A ring round a thruster's propeller is carried by four supports, and with four thrusters that makes 16 supports a year. Taking the aft face of the aluminium motor housing as datum, each support starts in a 4.1 mm hole there, 13 mm deep and 15 mm from the axis. It passes a plastic tail cone that is 40 mm wide at the housing and screwed to it, is bonded there in a 4.2 mm hole that runs 7 mm aft and then opens outward as a slot, and ends in a 4.2 mm hole in the ring's front edge, 51 mm from the axis, which runs from 62 to 76 mm aft. All three holes lie parallel to the axis, and the ring is pushed on along it. The blades turn 85 mm aft with 3 mm to the ring. A sideways knock of 100 N on the ring must leave no lasting bend, and the water flowing to the propeller should be disturbed little. Pool water.

I want something thin that springs back, so each support is a 4 mm wire of hard 301 stainless. If the four share the knock as plain cantilevers, each sees 25 N × 85 mm = 2,125 N mm. Over a modulus of 6.3 mm³ that is about 340 MPa. Annealed stainless would stay bent at that; spring wire returns.

Two bends of 8 mm radius bring the wire from 15 mm out to 51 mm, and leave both ends parallel to the axis, so that the ring can be pushed straight on. The front end stands 12 mm deep in the housing's metal, which takes the bending there instead of the plastic cone. Adhesive in the cone's hole keeps the wire from sliding out; the housing's hole stays dry, so that ring, wires and cone come off as one. The first bend begins 7.4 mm aft, just past the cone's hole. The rear end reaches 76 mm aft and fills the ring's hole, with 0.1 mm all round for adhesive. The wire is blackened after bending.

CAD program (CadQuery, mm):

```python
"""Strut. Spring wire, which comes back after a knock; both its ends lie along the axis."""

import math

import cadquery as cq

STRUT_D, STRUT_BEND, STRUT_ROOT, STRUT_TIP = 4, 8, (15, -10), (51, -60)  # wire, radius of its bends, and their corners as radius and z
STRUT_END_Z = -76
STRUT_DEEP = 12

# both bends turn by the same angle, and start and end this far from their corners
angle = math.atan2(STRUT_TIP[0] - STRUT_ROOT[0], STRUT_ROOT[1] - STRUT_TIP[1])
tangent = STRUT_BEND * math.tan(angle / 2)
dx, dz = tangent * math.sin(angle), tangent * math.cos(angle)
bend = (dx, -tangent - dz)

path = (
    cq.Workplane("XZ")
    .moveTo(STRUT_ROOT[0], STRUT_DEEP)
    .lineTo(STRUT_ROOT[0], STRUT_ROOT[1] + tangent)
    .tangentArcPoint(bend)
    .lineTo(STRUT_TIP[0] - dx, STRUT_TIP[1] + dz)
    .tangentArcPoint(bend)
    .lineTo(STRUT_TIP[0], STRUT_END_Z)
)

strut = (
    cq.Workplane("XY", origin=(STRUT_ROOT[0], 0, STRUT_DEEP))
    .circle(STRUT_D / 2)
    .sweep(path)
)

result = strut
```
